The electrical cabinet of a laser cutter opens at the machine's nose, a flat face that leans forward by 9 degrees. Design the door's skin; 300 a year.

Datum: lower edge and centreline of the opening, which is 1840 wide and 309 high.
- A foam gasket on the nose runs round the opening, 10 mm wide, starting 2 mm outside its edge. It is 3 mm thick and should be squeezed to 2.
- Hinges: barrels 10 mm across, axis 22 mm below the datum, at x = ±650.
- Three quarter-turn latches with M22 bodies, 275 above the datum, 825 apart.
- A frame of 20 mm square tubes backs the skin, centres 29 and 214 above the datum. It takes the pull of two gas stays.
- An M6 stud for the door's earth wire is welded to the skin's inner face, at x = 760, 69 above the datum.

Dust, splashes and the odd kick are to be expected. It is seen from the aisle, so it should look smooth.

The tubes behind give the stiffness, so the skin can stay a plain flat sheet: 2 mm DC01, laser-cut, powder-coated after the frame, hinges and earth stud are welded on. The stud is masked, since the coat would insulate it. Folded edges would add four bends and gain little.

It measures 1870 x 339 mm and laps the opening by 15 mm all round. The gasket uses 2 to 12 mm of that, which leaves 3 mm of sheet outside it. The lap cannot grow much at the bottom: the hinge barrels begin 17 mm below the opening, only 2 mm under the sheet's edge.

Shut, the sheet stands 2 mm off the nose, which squeezes the gasket by a third.

The three latch holes are 22.4 mm, 0.2 mm of play a side for M22. They lie 49 mm below the top edge. Corners are rounded to 5 mm for hands. The sheet weighs 1870 x 339 x 2 mm³ x 7.85 g/cm³ = 10 kg.

CAD program (build123d, mm):

```python
"""Door, drawn leaning as it stands in the machine: x across from the centreline, y into the machine, z up from the floor.

DOOR_V and LATCH_V are measured up the nose's face from its foot; the brief's datum, the opening's lower edge, lies at 41 there.
"""

import math
from build123d import *

SHEET = 2
X = Vector(1, 0, 0)
CUT = Mode.SUBTRACT
HANGING = (Align.CENTER, Align.CENTER, Align.MAX)


def row(count, pitch, centre=0):
    """Evenly spaced places about a centre."""
    return [centre + (k - (count - 1) / 2) * pitch for k in range(count)]


def about(centre, size):
    """A span about a centre."""
    return centre - size / 2, centre + size / 2


def rectangle(us, vs):
    """The corners of a rectangle, anticlockwise."""
    return [(us[0], vs[0]), (us[1], vs[0]), (us[1], vs[1]), (us[0], vs[1])]


def on(frames, places):
    """The places, repeated in each frame."""
    return [frame * place for frame in frames for place in places]


def polyline(points, radii, close=False):
    """Straight lines whose corners have the radii, given by the corner's number."""
    points, path = [Vector(p) for p in points], []
    for k, corner in enumerate(points):
        if radii.get(k):
            back, ahead = (points[k - 1] - corner).normalized(), (points[(k + 1) % len(points)] - corner).normalized()
            half = math.radians(back.get_angle(ahead)) / 2
            reach, sag = radii[k] / math.tan(half), radii[k] / math.sin(half) - radii[k]
            path.append((corner + back * reach, corner + (back + ahead).normalized() * sag, corner + ahead * reach))
        else:
            path.append((corner,))
    edges = []
    for k, here in enumerate(path):
        if len(here) == 3:
            edges.append(Edge.make_three_point_arc(*here))
        following = path[(k + 1) % len(path)][0]
        if (close or k + 1 < len(path)) and (following - here[-1]).length > 1e-6:
            edges.append(Edge.make_line(here[-1], following))
    return Wire(edges)


def outline(points, radii=0):
    """A sketch with straight sides; one radius for all corners, or radii by the corner's number."""
    radii = radii if isinstance(radii, dict) else dict.fromkeys(range(len(points)), radii)
    with BuildSketch() as sketch:
        add(Face(polyline(points, radii, close=True)))
    return sketch.sketch


def layer(plane, sketch, span, mode=Mode.ADD):
    """Extrudes a sketch over a span of a plane's normal."""
    extrude(plane.offset(span[0]) * sketch, amount=span[1] - span[0], dir=plane.z_dir, mode=mode)


BUTTON_D = 22


def pierce(places, thread, t=SHEET):
    """Holes for panel fittings."""
    with Locations(*places):
        Cylinder((thread + 0.4) / 2, t, align=HANGING, mode=CUT)


LEAN = 9
UP_THE_NOSE = Vector(-math.sin(math.radians(LEAN)), math.cos(math.radians(LEAN)))


def nose_plane(y, z):
    """The leaning front face through (y, z): x across, y up the face, z outward."""
    return Plane((0, y, z), x_dir=X, z_dir=(0, -UP_THE_NOSE.Y, UP_THE_NOSE.X))


NOSE_FOOT = (67, 173)
DOOR_W = 1870
DOOR_V = (26, 365)
DOOR_GAP = 2
DOOR_FACE = DOOR_GAP + SHEET
LATCH_X = row(3, 825)
LATCH_V = 316
NOSE_PLANE = nose_plane(*NOSE_FOOT)
DOOR_LATCHES = on([NOSE_PLANE.location], [Pos(x, LATCH_V, DOOR_FACE) for x in LATCH_X])

with BuildPart() as door:
    layer(NOSE_PLANE, outline(rectangle(about(0, DOOR_W), DOOR_V), 5), (DOOR_GAP, DOOR_FACE))
    pierce(DOOR_LATCHES, BUTTON_D)

result = door.part
```
